An electronics rack hangs on the end cap of a dry hull with a 139 mm bore, and this part joins the two. Positions are from the hull's axis, angles from the right-hand side. The cap offers a flat rim from 56 mm radius outward, with M4 threads at 61.5 mm radius and -12, 45, 135 and 192 degrees. Two 10 mm square rails, tapped M4 in their ends, meet the part 55 mm to each side and 1 mm below the axis. Five cable fittings with 10 mm stems stand in the cap at 43 mm radius and 22.5, 112.5, 157.5, 202.5 and 337.5 degrees; their cables pass through to the rack. The part also carries an M8 magnetic switch near the crown and a leak probe at the bottom, on two M3 screws 12 mm apart. With the nose up, the rack pulls with 70 N. Ten are made a year.

A flat plate does this job, so it is laser-cut from 4 mm 5052 aluminium, then countersunk and tapped in a jig. Its 136 mm diameter clears the bore by 1.5 mm.

The window lets the five cables through. It is 94 mm wide, follows a 54 mm radius above and stops at a sill 26 mm below the axis, under the lowest stem in use. The plate below the sill carries the leak probe, where water collects first.

The rail screws are countersunk from the cap's side, so the plate lies flat on the rim. The nearest cap screws stand 13 mm from them. Half of 70 N over that distance bends a 12 mm strip to about 14 MPa.

The M8 hole sits at 61 mm radius and 67 degrees, in the middle of the 14 mm band above the window. That puts the switch close to the hull's crown, within reach of a magnet outside.

The model, in FreeCAD:

```python
"""Rack ring."""

import math
import FreeCAD as App
import Part
from FreeCAD import Vector

CLEAR = {2.5: 2.9, 3: 3.4, 4: 4.5, 5: 5.5, 10: 10.2}  # clearance holes
FLAT_HEAD = 2.24  # ISO 10642 head, in diameters
SINK = 0.15  # countersunk heads lie this far under the skin
RACK_SCREW_R = 61.5
RACK_SCREW_ANGLES = (-12, 45, 135, 192)


def sin(degrees):
    return math.sin(math.radians(degrees))


def cos(degrees):
    return math.cos(math.radians(degrees))


RACK_RING_D, RACK_RING_T, RACK_WINDOW = 136, 4, (54, 94, -26)  # window: radius, width, sill
RAIL_Y = 55
RAIL_Z = -1
PROBE_Y = -52
PROBE_HOLES = [(-6, 10.5), (6, 10.5)]
REED_R = 61
REED_ANGLE = 67


def polar(r, angle, z=0):
    return Vector(r * cos(angle), r * sin(angle), z)


FLIP = App.Rotation(Vector(1, 0, 0), 180)


def countersink_d(d):
    return FLAT_HEAD * d + 2 * SINK


def countersunk(d, depth):
    """The room of a hole for an ISO 10642 screw, from z = 0 down."""
    rim, r = countersink_d(d) / 2, CLEAR[d] / 2
    shank = Part.makeCylinder(r, depth, Vector(0, 0, -depth))
    head = Part.makeCone(r, rim + 0.5, rim - r + 0.5, Vector(0, 0, r - rim))
    return shank.fuse(head)


RING_RAIL_HOLES = [App.Placement(Vector(x, RAIL_Z, 0), FLIP) for x in (-RAIL_Y, RAIL_Y)]
PROBE_TAPS = [(Vector(x, y + PROBE_Y, RACK_RING_T), 3) for x, y in PROBE_HOLES]
RING_TAPS = [*PROBE_TAPS, (polar(REED_R, REED_ANGLE, RACK_RING_T), 8)]


def rack_ring_blank():
    radius, width, sill = RACK_WINDOW
    height = RACK_RING_T + 2
    window = Part.makeCylinder(radius, height, Vector(0, 0, -1))
    window = window.common(Part.makeBox(width, 2 * radius, height, Vector(-width / 2, sill, -1)))
    corners = [e for e in window.Edges if e.BoundBox.ZLength > RACK_RING_T]
    window = window.makeFillet(4, corners)

    screws = [
        Part.makeCylinder(CLEAR[4] / 2, height, polar(RACK_SCREW_R, angle, -1))
        for angle in RACK_SCREW_ANGLES
    ]
    return Part.makeCylinder(RACK_RING_D / 2, RACK_RING_T).cut([window, *screws])


plate = rack_ring_blank()
taps = RING_TAPS

for at in RING_RAIL_HOLES:
    plate = plate.cut(countersunk(4, RACK_RING_T).transformed(at.toMatrix()))
for at, d in taps:
    plate = plate.cut(Part.makeCylinder(d / 2, RACK_RING_T, at, Vector(0, 0, -1)))

result = plate.removeSplitter()
Part.show(result)
```
